- Load deck of a small indoor robot, exposed to hands and spills.
- Datum: deck centre, front −y, angles from the front.
- Lies in a round recess of radius 125 and 1.5 mm deep, on a plastic ledge from radius 110 outward and on two lugs that run in to posts at radius 76, ±49°. Notches 6 mm wide in the ledge let accessory screws through at (±39, −106) and (±62.5, 89).
- Fixed by M3 screws at radius 117, at ±30° and ±150°; nothing may stand above the surface.
- A socket housing 45 mm wide fills the recess behind y 107.
- Accessories need M3 threads at (±64, −80), (±39, −106), (±20, −76), (±38.5, −35.5), (±62.5, 89) and (±6.5, 73). One accessory lead, 6 mm thick, goes down at (0, −80).
- Load: 100 N down, within 70 mm of the centre, and 100 N sideways.
- 200 a year.

Twelve threads and a flat surface point to one metal plate. In 6061-T6, 3 mm gives each M3 thread six turns, and the plate weighs about 0.39 kg. A plastic deck would need an insert at every hole.

It is laser-cut, then drilled, tapped and countersunk in a jig, and powder-coated dark grey with its threads plugged. The outline is a 249 mm disc, which leaves 0.5 mm in the recess, with a 46 mm notch round the socket housing. A 7 mm hole passes the accessory lead. Before coating, the outline's top edge and both edges of the lead's hole are rounded by 0.5 mm. Left square, the rim would meet hands with a sharp edge, as it stands 1.5 mm out of the recess, and the lead could chafe on its hole.

The four fixing screws sit in 90° countersinks 6.72 mm wide. These go 1.7 mm deep and leave 1.3 mm of plate under the head. Sideways, 100 N is 25 N a screw. The lugs on the front posts support the plate close to where a forward load stands, so it needs no ribs.

CAD program (CadQuery, mm):

```python
"""Deck."""

from math import cos, radians, sin, sqrt
import cadquery as cq

CLEAR = {2.5: 2.7, 3: 3.4, 4: 4.5}  # clearance holes
SUNK_HEAD = {3: (6.72, 2), 4: (8.96, 2.5)}  # ISO 10642: across, key
DECK_R = 124.5
DECK_T = 3
FIXING_R = 117
INSERT_AZ = (30, -30)
REAR_POST_AZ = (150, -150)
NOTCH_W, NOTCH_Y, NOTCH_ROUND = 46, 106.5, 2
DECK_PAIRS = ((64, -80), (39, -106), (20, -76), (38.5, -35.5), (62.5, 89), (6.5, 73))  # M3 payload holes
DECK_HOLES = [(side * x, y) for x, y in DECK_PAIRS for side in (1, -1)]
DECK_CABLE_Y, DECK_CABLE_D = -80, 7
EDGE_ROUND = 0.5  # where hands and the lead touch the plate


def polar(azimuth, r):
    return r * sin(radians(azimuth)), -r * cos(radians(azimuth))


def deck_blank():
    x = NOTCH_W / 2
    rim_y = sqrt(DECK_R**2 - x**2)
    return (
        cq.Workplane("XY")
        .moveTo(-x, NOTCH_Y)
        .lineTo(x, NOTCH_Y)
        .lineTo(x, rim_y)
        .threePointArc((0, -DECK_R), (-x, rim_y))
        .close()
        .extrude(DECK_T)
        .edges("|Z").edges(">Y").fillet(NOTCH_ROUND)
        .edges("|Z").edges("<Y").fillet(NOTCH_ROUND / 2)
        .faces(">Z").workplane(origin=(0, 0, DECK_T))
        .pushPoints([(0, DECK_CABLE_Y)])
        .hole(DECK_CABLE_D)
    )


deck = deck_blank()
# The outline's top edge, and both edges of the lead's hole
lead_edge = deck.faces("<Z").edges(cq.selectors.NearestToPointSelector((0, DECK_CABLE_Y, 0)))
deck = deck.faces(">Z").edges().add(lead_edge).fillet(EDGE_ROUND)
deck = (
    deck.faces(">Z").workplane(origin=(0, 0, DECK_T))
    .pushPoints([polar(a, FIXING_R) for a in INSERT_AZ + REAR_POST_AZ])
    .cskHole(CLEAR[3], SUNK_HEAD[3][0], 90)
    .faces(">Z").workplane(origin=(0, 0, DECK_T))
    .pushPoints(DECK_HOLES)
    .hole(3)
)

result = deck
```
